A suction cup on a robot arm needs a body that holds it and brings it vacuum. The body hangs under a 2 mm plate with a 4.2 mm hole, and there is 5 mm of free height above that plate. Taking the plate's underside as datum, the cup comes from below on an M5 stem with 3 mm of thread. The hose fitting, also M5 with 3 mm of thread, enters from the side, and the user must be able to move it to the opposite side and plug the first. Two walls, 23 mm apart, stand either side of the body. The pump draws 0.47 bar below atmosphere through a 2 mm passage. A 0.1 kg part hangs with its centre up to 49 mm below the plate, sometimes sideways. 1,500 a year.

A hexagon bar gives flats for the side fittings to seat on and for a spanner, so the body is 12 mm across flats and 12 mm long, in 6061. On top an M4 stud is turned, 6.5 mm long. Through the plate and a 3.2 mm nut it ends 4.5 mm above the plate, inside the 5 mm allowed.

Held sideways, the part bends the stud with 0.1 x 9.81 x 49 = 48 N mm, about 16 MPa at the thread's root.

Two M5 ports face each other 4.5 mm below the shoulder. Their 4.2 mm drillings meet in the middle, so either side can take the hose. The cup's port comes up from below and breaks into that cross bore. Every passage is wider than the fittings' 2 mm. The threads are 4.2 mm deep for fittings of 3 mm, so these seat on the flats before the thread ends. The bar is sawn, the stud and the cup's port are made on the lathe, and the side ports are drilled in a jig.

The model, in build123d:

```python
"""Cup holder. Hexagon with an M4 stud, two M5 side ports and an M5 port for the cup; its shoulder lies on z = 0."""

from build123d import *

HOLDER_AF, HOLDER_L, HOLDER_STUD, PORT_Z, PORT_DEPTH = 12, 12, 6.5, -4.5, 3
STANDING, HANGING = (Align.CENTER, Align.CENTER, Align.MIN), (Align.CENTER, Align.CENTER, Align.MAX)
PORT_TAPPED, HOLDER_DRILLED, HOLDER_CHAMFER = PORT_DEPTH + 1.2, 6.5, 0.5  # the cup's port is drilled into the cross bore

with BuildPart() as holder:
    with BuildSketch():
        RegularPolygon(HOLDER_AF / 2, 6, major_radius=False)
    extrude(amount=-HOLDER_L)
    Cylinder(4 / 2, HOLDER_STUD, align=STANDING)
    chamfer(holder.faces().sort_by(Axis.Z)[-1].edges(), HOLDER_CHAMFER)
    with Locations(Plane((0, 0, -HOLDER_L), z_dir=(0, 0, -1)), *[Plane((0, side * HOLDER_AF / 2, PORT_Z), z_dir=(0, side, 0)) for side in (1, -1)]):
        Cylinder(5 / 2, PORT_TAPPED, align=HANGING, mode=Mode.SUBTRACT)
        Cylinder(4.2 / 2, HOLDER_DRILLED, align=HANGING, mode=Mode.SUBTRACT)

result = holder.part
```
